A six-rotor drone frame has an opening in the top plate of its hub. This part sits in the opening and carries the buyer's flight controller.

Requirements, measured from the hub's centre:
- It rests on four upright posts, 6.35 mm thick, on a 66 mm square. Each has an M3 thread in its flat top.
- The opening is 160 × 172 mm with its corners cut off by 32 mm. Leads rise all round the part, so at least 15 mm must stay free at every side.
- Boards have M3 holes on 30.5 mm or 45 mm squares, centred. Solder joints on their undersides may touch the part.
- Controller and receiver weigh 0.2 kg together, which makes 10 N in a 5 g landing.
- 200 are needed a year.

The part has to hold two board patterns, insulate them and leave a gap for leads. The load is almost nothing.

I rout it from 2 mm phenolic laminate. The sheet doesn't conduct, so a solder joint that touches it does no harm. Bending across the posts is 10 N × 66 mm / 4 = 165 N·mm, which gives about 2.3 MPa on a section 110 mm wide.

The outline is a hexagon, 110 mm across its flats, with 6 mm corner radii. It leaves about 8 mm of sheet outside each post hole. Its corners point to the sides of the opening that are 160 mm apart, where 17 mm stays free. The other gaps are wider.

All twelve holes are 3.2 mm, for M3: four for the posts and four for each board square. One cutter can make the whole part from one side.

CAD program (CadQuery, mm):

```python
"""Controller deck."""

import math

import cadquery as cq

CLEAR_M3 = 3.2
ARMS = 6
PLATE_T = 2
DECK_FLAT = 55
DECK_POSTS = 66
BOARD_SQUARES = (30.5, 45)  # the usual flight controller and power board patterns


def four(x, y):
    return [(sx * x, sy * y) for sx in (1, -1) for sy in (1, -1)]


CENTRE_POSTS = four(DECK_POSTS / 2, DECK_POSTS / 2)
BOARD_HOLES = [p for side in BOARD_SQUARES for p in four(side / 2, side / 2)]

deck = (
    cq.Workplane("XY")
    .polygon(ARMS, 2 * DECK_FLAT / math.cos(math.pi / ARMS))
    .extrude(PLATE_T)
    .edges("|Z")
    .fillet(6)
    .faces(">Z")
    .workplane(origin=(0, 0, PLATE_T))
    .pushPoints(CENTRE_POSTS + BOARD_HOLES)
    .hole(CLEAR_M3)
)

result = deck
```
